An analytical balance that reads 0.1 mg stands on this plate inside a dosing machine, and a dispenser's outlet ends only 10 mm above its vial. The balance must therefore return to the same spot after cleaning. Measure from the plate's centre. The balance weighs 4.6 kg; its four feet are 26 mm across, at ±80 mm sideways and at 123 mm to the front and 147 mm to the rear. They must stand 10 mm above the tops of the walls below.

Those walls run across at the front and rear, 12 mm thick and centred at ±169 mm, each with two M5 threads at ±92 mm. On each side a sensor post, 30 mm wide, is screwed against the plate 12 mm behind the centre, by two M4 screws 14 mm apart. The posts' inner faces are 236 mm apart. One per machine, 20 a year.

Repeatable placing is solved with four shallow pockets, 26.4 mm across and 2 mm deep: each foot drops in with 0.2 mm all round, and no clamp strains the balance. They are milled, and so is the plate, from 6061, 236 × 350 mm, anodised.

With 2 mm taken by the pockets, a 12 mm plate puts the feet at the required 10 mm. That thickness also gives the side edges enough metal for the M4 threads of the sensor posts. The screws into the walls are sunk, so nothing stands up under the balance.

The feet are close to the walls, 46 and 22 mm from their middles, so the plate hardly bends. For a 338 mm span and a section of 236 × 12³ / 12 = 34,000 mm⁴, the 46 N of the balance bend the middle by about 0.005 mm.

The part in build123d (millimetres):

```python
"""Balance stand top. The origin lies under the plate's centre, on the machine's deck, 84 below the tops of the walls; the front is toward -Y."""

import math
from typing import NamedTuple
from build123d import *

X, Y, Z = Vector(1, 0, 0), Vector(0, 1, 0), Vector(0, 0, 1)
CUT = Mode.SUBTRACT
LEAD_IN = 0.4
SLIP = 0.02
DRIVEN = 0.02
PITCH = {3: 0.5, 4: 0.7, 5: 0.8, 6: 1, 8: 1.25, 10: 1.5, 16: 1}
TAP_DRILL = {3: 2.5, 4: 3.3, 5: 4.2, 6: 5, 8: 6.8, 10: 8.5, 16: 15}
CLEARANCE = {2.9: 3.4, 3: 3.4, 4: 4.5, 5: 5.5, 6: 6.6, 8: 9}
COUNTERBORE = {2.9: 6.5, 3: 6.5, 4: 8, 5: 10, 6: 11}
CAP = "ISO4762"
SUNK = "ISO10642"


class Screws(NamedTuple):
    """A set of like screws: their heads bear at the spots, and they pass grip of metal along way before their thread holds."""
    m: float
    length: float
    way: Vector
    spots: list
    grip: float
    head: str = CAP
    sink: float = 0

    def moved(self, place):
        return self._replace(way=turned(place, self.way), spots=[point(place, p) for p in self.spots])

    def seen_from(self, place):
        return self.moved(place.inverse())

    def along(self, distance):
        return [Vector(p) + self.way * distance for p in self.spots]

    @property
    def tight(self):
        """The hole that holds a dowel."""
        return round(self.m - DRIVEN, 3)

    @property
    def easy(self):
        """The hole that a dowel slides into."""
        return round(self.m + SLIP, 3)

    def reversed(self, more, length):
        """Screws in the same holes, from the far side of so much more metal."""
        return self._replace(length=length, way=-self.way, spots=self.along(self.grip + more), grip=self.grip + more)


def point(place, p):
    return (place * Pos(Vector(p))).position


def turned(place, way):
    return point(place, way) - place.position


def grid(xs, ys, zs):
    return [(x, y, z) for x in xs for y in ys for z in zs]


def pair(half, middle=0):
    return [middle - half, middle + half]


def polar(r, degrees):
    return r * math.cos(math.radians(degrees)), r * math.sin(math.radians(degrees))


OTHER_END = Rot(0, 0, 180)
PLATE_T = 12
STAND_HALF = 118
STAND_DEEP = 175
STAND_H = 84
PAN_Y = 12
STAND_ENDS = [Pos(0, y, 0) for y in pair(STAND_DEEP - PLATE_T / 2)]
STAND_TOP_SCREWS = Screws(5, 25, -Z, grid(pair(92), [0], [STAND_H + PLATE_T]), PLATE_T, SUNK)
SENSOR_POST_T = 15
SENSOR_POSTS = [Pos(STAND_HALF, PAN_Y, 0), Pos(-STAND_HALF, PAN_Y, 0) * OTHER_END]
SENSOR_POST_SCREWS = Screws(4, 25, -X, grid([SENSOR_POST_T], pair(7), [STAND_H + PLATE_T / 2]), SENSOR_POST_T, SUNK)
BALANCE_FEET, BALANCE_FOOT_D, FOOT_POCKET = grid(pair(80), pair(135), [0]), 26, 2  # pockets hold the balance's feet
BALANCE = Pos(0, PAN_Y, STAND_H + PLATE_T - FOOT_POCKET)


def sketch_plane(axis, at):
    """Sketches across X have (y, z), across Y (x, z), across Z (x, y)."""
    return Plane.YZ.offset(at) if axis is X else Plane.XZ.offset(-at) if axis is Y else Plane.XY.offset(at)


def outline(corners, eyes=(), blend=4):
    """A flat outline through corners (u, v) or (u, v, radius), joined to round eyes (u, v, radius) by blends."""
    with BuildSketch() as flat:
        area = sum(a[0] * b[1] - b[0] * a[1] for a, b in zip(corners, corners[1:] + corners[:1]))
        Polygon(*[c[:2] for c in (corners if area > 0 else corners[::-1])], align=None)
        for u, v, *r in corners:
            if r and r[0]:
                fillet(flat.vertices().sort_by_distance((u, v, 0))[0], r[0])
        for u, v, r in eyes:
            with Locations((u, v)):
                Circle(r)
        if eyes:
            face = flat.face()
            fillet([v for v in flat.vertices() if sum(face.is_inside(Vector(v) + Vector(*polar(0.1, a + 1))) for a in range(0, 360, 10)) > 19], blend)
    return flat.sketch


def box(u0, u1, v0, v1, r=0):
    return [(u0, v0, r), (u1, v0, r), (u1, v1, r), (u0, v1, r)]


def prism(corners, axis, low, high, eyes=(), blend=4, mode=Mode.ADD):
    extrude(sketch_plane(axis, low) * outline(corners, eyes, blend), amount=high - low, dir=axis, mode=mode)


def block(xs, ys, zs, r=0, mode=Mode.ADD):
    prism(box(*sorted(xs), *sorted(ys), r), Z, *sorted(zs), mode=mode)


def facing(spots, way):
    return [Location(Plane(origin=p, z_dir=-way)) for p in spots]


def rod(spots, way, d, length, mode=Mode.ADD):
    with Locations(*facing(spots, way)):
        Cylinder(d / 2, length, align=(Align.CENTER, Align.CENTER, Align.MAX), mode=mode)


def drill(spots, way, d, depth):
    rod(spots, way, d, depth, CUT)


def tap(spots, way, m, depth, through=False):
    drill(spots, way, m, depth)
    if not through:
        drill(spots, way, TAP_DRILL[m], depth + 3 * PITCH[m])


def clearance(*sets, depth=None, wide=False):
    """The holes that screws pass through, with their counterbores or countersinks; wide: those of the next size."""
    for s in sets:
        drill(s.spots, s.way, CLEARANCE[s.m + wide], depth or s.grip)
        if s.sink:
            drill(s.spots, -s.way, COUNTERBORE[s.m + wide], s.sink)
        if s.head == SUNK:
            with Locations(*facing(s.spots, s.way)):
                Cone(s.m / 2, 1.12 * s.m, 0.62 * s.m, align=(Align.CENTER, Align.CENTER, Align.MAX), mode=CUT)


def thread(*sets, through=0):
    """The tapped holes that screws go into: blind, or through so much metal."""
    for s in sets:
        tap(s.along(s.grip), s.way, s.m, through or math.ceil(s.length - s.grip + 1.5 * PITCH[s.m]), bool(through))


def everywhere(screws, places):
    return [screws.moved(place) for place in places]


def seat(spots, way, d, depth, lead_in=LEAD_IN):
    """A bore that something fits into, with its lead-in."""
    drill(spots, way, d, depth)
    with Locations(*facing(spots, way)):
        Cone(d / 2, d / 2 + lead_in, lead_in, align=(Align.CENTER, Align.CENTER, Align.MAX), mode=CUT)


with BuildPart() as top:
    block(pair(STAND_HALF), pair(STAND_DEEP), (STAND_H, STAND_H + PLATE_T))
    clearance(*everywhere(STAND_TOP_SCREWS, STAND_ENDS))
    thread(*everywhere(SENSOR_POST_SCREWS, SENSOR_POSTS))
    seat([point(BALANCE, (x, y, FOOT_POCKET)) for x, y, _ in BALANCE_FEET], -Z, BALANCE_FOOT_D + 0.4, FOOT_POCKET)

result = top.part
```
